- Job: carries motor, worm and angle sensor of a camera's tilt drive, and sets the worm's distance from its wheel.
- Datum: tilt axis (along x) at the head's middle; x right, y back, z up, in mm.
- Seat in the head: plane y = 11.5, facing back. M3 threads at (x, z) = (29.5, 37) and (41, 37); 3 mm dowels at (13, 35.5) and (35, 37).
- Motor, from behind: axis x = 36, z = 21.5; 22 across, centring boss 12 x 2, shaft 4, M2.5 threads on a 17 circle.
- Worm: thread 12.6 across, from y = -8 to 5, then a hub 8.8 across to y = 11. Its front journal runs in a flanged bush, 5.5 outside.
- Wheel: on the tilt axis, radius 16.8, x = 33 to 39.
- Sensor board: stands against a face at x = 25, with M2 screws at (y, z) = (±5, 20.5).
- Load: 125 N along the worm, either way, at the teeth, 5.5 mm below its axis; with it 45 N upward, off the wheel, and about 22 N sideways.
- Dry, greased; 300 a year.

Both ends of the worm need support in line, so motor seat and front bush belong in one piece. It is milled from 6061 bar. An end mill, coming from the open right side, cuts the window for the worm between them.

A plate 3.5 mm thick lies on the seat. Its recess of 12.1 mm centres the motor, and two dowel holes with 0.02 mm of play fix the centre distance. A tab reaches left to x = 9.5, which sets the dowels 22 mm apart. The plate's lower edge, at z = 12.7, clears the wheel by 0.3 mm.

A web 4 mm thick runs forward beside the worm, 0.7 mm off its tips, to a nose 3.25 mm thick that holds the bush. The web's outer side is the face at x = 25, so the sensor board screws straight onto it.

The worm's thrust bends the web, and the M2 holes are its weakest place. There 125 N x 9 mm on a section 6 x 4 mm gives 70 MPa, plus 5 MPa of direct stress. The forces across the worm add to this. Between the bush and the motor's face, 25.4 mm apart, the bush takes up to 54 N upward, half of it from the thrust's lever of 5.5 mm, and 13 N sideways. At the rear M2 hole, 15.4 mm behind the bush's middle, they add 20 and 13 MPa. The sum is about 108 MPa, under half the yield of 6061-T6, 240 MPa.

CAD program (CadQuery, mm):

```python
"""Motor bracket."""

from math import acos, cos, pi, sin, tan
import cadquery as cq

CLEAR = {2: 2.4, 2.5: 2.9, 3: 3.4, 4: 4.5, 5: 5.5}  # ISO 273 medium
SLIP = 0.02
SEAT_Y = 11.5
MODULE = 0.8
TEETH = 40
WORM_D = 11
GEAR_X = 36
WORM_Z = (MODULE * TEETH + WORM_D) / 2
BRACKET_X, BRACKET_T, BRACKET_NOSE, BRACKET_WEB = 25, 3.5, (-12, -8.75), (4, 16.5, 24.5)
BRACKET_SCREWS, MOTOR_PCD, MOTOR_D, MOTOR_Y = [(29.5, 37), (41, 37)], 17, 22, SEAT_Y + BRACKET_T
BRACKET_DOWELS, BRACKET_TAB = [(13, 35.5), (35, 37)], (9.5, 32, 38)  # the dowels hold the worm's centre distance
MOTOR_SCREWS = [(GEAR_X + s * MOTOR_PCD / 2 * cos(pi / 4), WORM_Z - s * MOTOR_PCD / 2 * sin(pi / 4)) for s in (-1, 1)]
MOTOR_BOSS = 12
MOTOR_HOLE = 2.7
WORM_BUSH = 5.5
ANGLE_SCREWS = [(-5, 20.5), (5, 20.5)]


def across(y):
    """The workplane (x, z) at y; it extrudes toward the front."""
    return cq.Workplane("XZ", origin=(0, y, 0))


def rounded(y, corners):
    """A closed outline at y from corners (u, v) or (u, v, radius)."""
    points, ends = [cq.Vector(*c[:2]) for c in corners], []
    for k, corner in enumerate(corners):
        p, r = points[k], corner[2] if len(corner) > 2 else 0
        if not r:
            ends.append((p,))
            continue
        a = (points[k - 1] - p).normalized()
        b = (points[(k + 1) % len(points)] - p).normalized()
        half = acos(a.dot(b)) / 2
        middle = p + (a + b).normalized() * (r / sin(half) - r)
        ends.append((p + a * (r / tan(half)), middle, p + b * (r / tan(half))))
    last = ends[0][-1]
    outline = across(y).moveTo(last.x, last.y)
    for end in ends[1:] + ends[:1]:
        if (end[0] - last).Length > 1e-6:
            outline = outline.lineTo(end[0].x, end[0].y)
        if len(end) == 3:
            outline = outline.threePointArc((end[1].x, end[1].y), (end[2].x, end[2].y))
        last = end[-1]
    return outline.close()


def bores(d, depth, points):
    """Blind holes from the motor's face toward the front."""
    return across(MOTOR_Y).pushPoints(points).circle(d / 2).extrude(depth)


web, low, high = BRACKET_WEB
right, top, foot = GEAR_X + MOTOR_D / 2, BRACKET_SCREWS[0][1] + 3.5, WORM_Z - 8.8
tab, under, over = BRACKET_TAB

plate = rounded(MOTOR_Y, [
    (BRACKET_X, foot, 2),
    (right, foot, 5),
    (right, top, 7),
    (BRACKET_X + 3, top, 10),
    (tab, over, 2.5),
    (tab, under, 2.5),
    (BRACKET_X, under, 5.5),
]).extrude(BRACKET_T)
arm = (
    cq.Workplane("XZ", origin=(BRACKET_X, SEAT_Y, low))
    .rect(web, high - low, centered=False)
    .extrude(SEAT_Y - BRACKET_NOSE[0])
)
nose = rounded(BRACKET_NOSE[1], [
    (BRACKET_X, low),
    (GEAR_X + WORM_Z - low, low, WORM_Z - low),
    (GEAR_X + WORM_Z - low, 2 * WORM_Z - low, WORM_Z - low),
    (GEAR_X - 2, 2 * WORM_Z - low, 5),
    (BRACKET_X + web, high, 5),
    (BRACKET_X, high),
]).extrude(BRACKET_NOSE[1] - BRACKET_NOSE[0])

bracket = (
    plate.union(arm)
    .union(nose)
    .cut(bores(MOTOR_BOSS + 0.1, 2.1, [(GEAR_X, WORM_Z)]))  # centres the motor
    .cut(bores(WORM_BUSH, MOTOR_Y - BRACKET_NOSE[0], [(GEAR_X, WORM_Z)]))
    .cut(bores(MOTOR_HOLE, BRACKET_T, MOTOR_SCREWS))
    .cut(bores(CLEAR[3], BRACKET_T, BRACKET_SCREWS))
    .cut(bores(3 + SLIP, BRACKET_T, BRACKET_DOWELS))
    .cut(cq.Workplane("YZ", origin=(BRACKET_X, 0, 0)).pushPoints(ANGLE_SCREWS).circle(1).extrude(web))
)

result = bracket
```
